- Holds the wound stator of a wheel motor on its fixed axle. Datum: the stack's middle, outward positive, mm.
- Axle: 18.025 mm seat from a shoulder at −1 to 11; its 6 mm key stands 2.5 proud.
- Laminated stack: bore 64, 25 long. It needs a stop at its outward end, and must run true, as the air gap is 0.5.
- Coils begin at radius 35.7 and stand out to ±16.3.
- Nine wires come from the coils' inward side and enter the axle at −6.5, a quarter turn anticlockwise from the key as seen from outside; they must be tied clear of turning parts.
- Turning bearing bosses, up to 47 across, begin at 12 and −12.
- Peak torque 22 N m, either way. Warm, dry.
- Two per scooter, 40,000 a year.

Torque has to go from a 64 mm bore to an 18 mm shaft with little weight, which suits a die-cast wheel in A380: hub, web 3.5 mm thick, and a 3 mm rim.

Bore and stack seat are turned in one clamping, because any error between them comes off the 0.5 mm gap. The seat is knurled and 0.09 mm over size. 22 N m there is only 0.14 MPa of shear. A lip of 34 mm radius stops the stack and stays 1.7 mm under the coils. At the hub, a broached keyway takes 22 N m / 9 mm = 2.4 kN, about 120 MPa on the key's straight flank before the press fit helps.

The wires pass an 18 mm notch in the rim and lie on a cast saddle. A tie goes round it through two of the web's six windows. The rim's 29 mm inner radius leaves room for the turning bosses.

The model, in FreeCAD:

```python
"""Stator carrier. Z points outward from the stack's middle, X to the key and Y to the wires' way into the axle."""

import math
import FreeCAD as App
import Part
from FreeCAD import Vector

CAST_DRAFT = 1.5
STATOR_BORE = 64
STACK_HALF = 12.5
OUTER_BEARING_Z = 12
SHIM = (15, 21, 1)  # DIN 988, between the axle's shoulder and the 6202; picked at assembly for 0.05 to 0.15 of end play
AXLE_SHOULDER = OUTER_BEARING_Z - SHIM[2]
COLLAR_END = -1
CARRIER_SEAT_D = 18
KEY = (6, 14)
KEY_DEPTH = 3.5
CARRIER_HUB_R, CARRIER_HUB_END, CARRIER_RIM_R, CARRIER_WEB, CARRIER_LIP_R = 16, AXLE_SHOULDER, 29, (3.5, 7), 34
SADDLE_R, SADDLE_W, SADDLE_Z, LEAD_NOTCH = 20.3, 10, -4, 18  # the motor's leads are tied on a saddle, and leave by a notch in the carrier's rim
STACK_PRESS = 0.09


def slope(degrees):
    return math.tan(math.radians(degrees))


def polar(r, degrees):
    return r * math.cos(math.radians(degrees)), r * math.sin(math.radians(degrees))


def tapered(points, tip, root, d, draft=CAST_DRAFT):
    """Round bosses or core pins along Z, d across at their tip, that widen toward their root."""
    wide = d / 2 + abs(tip - root) * slope(draft)
    radii = (wide, d / 2) if tip > root else (d / 2, wide)
    return [Part.makeCone(*radii, abs(tip - root), Vector(x, y, min(tip, root))) for x, y in points]


def rounded_rectangle(x, y, z, length, width, r):
    """A wire with round corners, centred on x, y at height z."""
    a, b = length / 2 - r, width / 2 - r
    corners = [(x + a, y + b, 0), (x - a, y + b, 90), (x - a, y - b, 180), (x + a, y - b, 270)]
    arcs = [Part.makeCircle(r, Vector(cx, cy, z), Vector(0, 0, 1), start, start + 90) for cx, cy, start in corners]
    edges = []
    for i, arc in enumerate(arcs):
        following = arcs[(i + 1) % 4]
        edges += [arc, Part.makeLine(arc.valueAt(arc.LastParameter), following.valueAt(following.FirstParameter))]
    return Part.Wire(edges)


def drafted(x, y, size, tip, root, r=1.0, draft=CAST_DRAFT):
    """A rib or block along Z with round corners, of that size at its tip, that widens toward its root."""
    grow = abs(tip - root) * slope(draft)
    wires = [rounded_rectangle(x, y, z, size[0] + 2 * more, size[1] + 2 * more, r + more) for z, more in ((tip, 0), (root, grow))]
    return Part.makeLoft(wires, True, True)


def half_section(*points):
    """The face of a piece that is round about Z, from its corners (r, z)."""
    corners = [Vector(r, 0, z) for r, z in points]
    return Part.Face(Part.makePolygon(corners + corners[:1]))


LEAD_IN = 0.5
CARRIER_D, CARRIER_LIP_TOP = STATOR_BORE + STACK_PRESS, STACK_HALF + 2
CARRIER_WINDOWS = [polar(22, 60 * k) for k in range(6)]
KEYWAY_W, KEYWAY_TO = KEY[0] + 0.05, CARRIER_SEAT_D / 2 - KEY_DEPTH + KEY[0] + 0.3  # DIN 6885, D10 in the hub


def carrier_inside():
    """From the rim's inner end over web and hub to the hub's inner end, and the same on the outer side."""
    near, far = CARRIER_WEB
    inner = [(CARRIER_RIM_R + 0.4, -STACK_HALF), (CARRIER_RIM_R - 0.4, near - 1), (CARRIER_RIM_R - 1.4, near), (CARRIER_HUB_R + 1, near), (CARRIER_HUB_R, near - 1), (CARRIER_HUB_R - 0.3, COLLAR_END)]
    outer = [(CARRIER_HUB_R - 0.3, CARRIER_HUB_END), (CARRIER_HUB_R, far + 1), (CARRIER_HUB_R + 1, far), (CARRIER_RIM_R - 1.4, far), (CARRIER_RIM_R - 0.4, far + 1), (CARRIER_RIM_R + 0.2, CARRIER_LIP_TOP)]
    return inner, outer


def carrier_windows():
    """The windows in the web, and the leads' notch in the rim."""
    return [*tapered(CARRIER_WINDOWS, CARRIER_WEB[1], CARRIER_WEB[0], 9, 5), drafted(0, CARRIER_RIM_R + 1, (LEAD_NOTCH, 10), SADDLE_Z - 2, -STACK_HALF - 1, 1, 3)]


def carrier_saddle():
    return drafted(0, SADDLE_R, (SADDLE_W, 3), SADDLE_Z, CARRIER_WEB[0] + 0.5, 1, 3)


inner, outer = carrier_inside()
bore, out = CARRIER_SEAT_D / 2, CARRIER_D / 2
section = half_section(*inner, (bore + LEAD_IN, COLLAR_END), (bore, COLLAR_END + LEAD_IN), (bore, CARRIER_HUB_END), *outer, (CARRIER_LIP_R, CARRIER_LIP_TOP),
                       (CARRIER_LIP_R, STACK_HALF), (out, STACK_HALF), (out, LEAD_IN - STACK_HALF), (out - LEAD_IN, -STACK_HALF))
carrier = section.revolve(Vector(0, 0, 0), Vector(0, 0, 1), 360)
carrier = carrier.fuse(carrier_saddle())
carrier = carrier.cut(carrier_windows())
carrier = carrier.cut(Part.makeBox(KEYWAY_TO, KEYWAY_W, 30, Vector(0, -KEYWAY_W / 2, -15)))

result = carrier.removeSplitter()
Part.show(result)
```
